A sprung arm presses each syringe of a laboratory pump into its groove. To change a syringe, the user lifts the arm and swings it aside with two fingers, often in wet gloves. This part is what they hold.

- Datum: the arm's flat top, 7 mm wide. An M4 stem stands 8.1 mm out of it and turns with the arm. The part also holds the arm on the stem.
- Lifting force: 5 to 9 N.
- Knocks: 50 N sideways at the top.
- A second syringe may lie alongside: a 17 mm barrel, its axis 12.7 mm from the stem and its top 3.3 mm above the datum. Fingers must get round the grip without touching it. The arm that holds that syringe ends 11 mm from the stem's axis, its top 9.7 mm above the datum.
- Room above the arm: 40 mm.
- Wiped with alcohol.
- 1600 a year.

At the arm's top the next barrel is only 6 mm from the stem's axis, so fingers can't reach down there. The knob therefore has a slim post of 7 mm, as wide as the arm, which carries the grip 15 mm up. That leaves nearly 12 mm between the grip and the top of the barrel, and about 5 mm between the grip's height and the top of that syringe's arm. The grip is 10 mm across and 12 mm long, knurled for wet gloves, with its top edge rounded to 2 mm. The whole is 27 mm high. The grip's lower edge, where the fingers pull, has a chamfer of 0.5 mm: left sharp, with the knurl it could cut a glove.

An M4 thread 9.6 mm deep takes the 8.1 mm of stem without bottoming, so the post's end face clamps the arm. Swinging the arm by the knob can unscrew it, so the thread is secured with threadlocker. A knock of 50 N at the top makes 1.35 N·m at that face. Around the thread the post sees about 45 MPa, far below what 6061-T6 bears.

Aluminium keeps the moving arm light, and anodising stands up to alcohol. Post, thread, grip and knurl all share one axis, so the knob is turned from bar.

CAD program (CadQuery, mm):

```python
"""Retainer knob. Its grip is knurled on the lathe; the knurl is not drawn"""

import math
import cadquery as cq

LEAD_IN = 0.3
EDGE = 0.3
ARM_H = 6.4
POST_D, POST_L, KNOB_D, KNOB_L, KNOB_R = 7, 15, 10, 12, 2
KNOB_EDGE = 0.5                                 # chamfer of the grip's lower edge, where gloved fingers pull
STEM_TOP = 14.5
PITCHES = {2: 0.4, 2.5: 0.45, 3: 0.5, 4: 0.7, 5: 0.8}
DRILL_POINT = 140


def tapped_bore(d, depth):
    """The room of one tapped hole, its mouth at z = 0, going up."""
    r, cone = d / 2, math.tan(math.radians(DRILL_POINT / 2))
    core = r - PITCHES[d] / 2
    core_depth = depth + 2 * PITCHES[d]         # how deep a tapped hole is drilled
    points = [
        (0, 0),
        (r + LEAD_IN, 0),
        (r, LEAD_IN),
        (r, depth),
        (core, depth),
        (core, core_depth),
        (0, core_depth + core / cone),
    ]
    return cq.Workplane("XZ").polyline(points).close().revolve(360, (0, 0, 0), (0, 1, 0))


post = cq.Workplane("XY").circle(POST_D / 2).extrude(POST_L).faces("<Z").edges().chamfer(EDGE)

grip = (
    cq.Workplane("XY", origin=(0, 0, POST_L))
    .circle(KNOB_D / 2)
    .extrude(KNOB_L)
    .faces(">Z").edges().fillet(KNOB_R)
    .faces("<Z").edges().chamfer(KNOB_EDGE)
)

knob = post.union(grip).cut(tapped_bore(4, STEM_TOP - ARM_H + 1.5))

result = knob
```
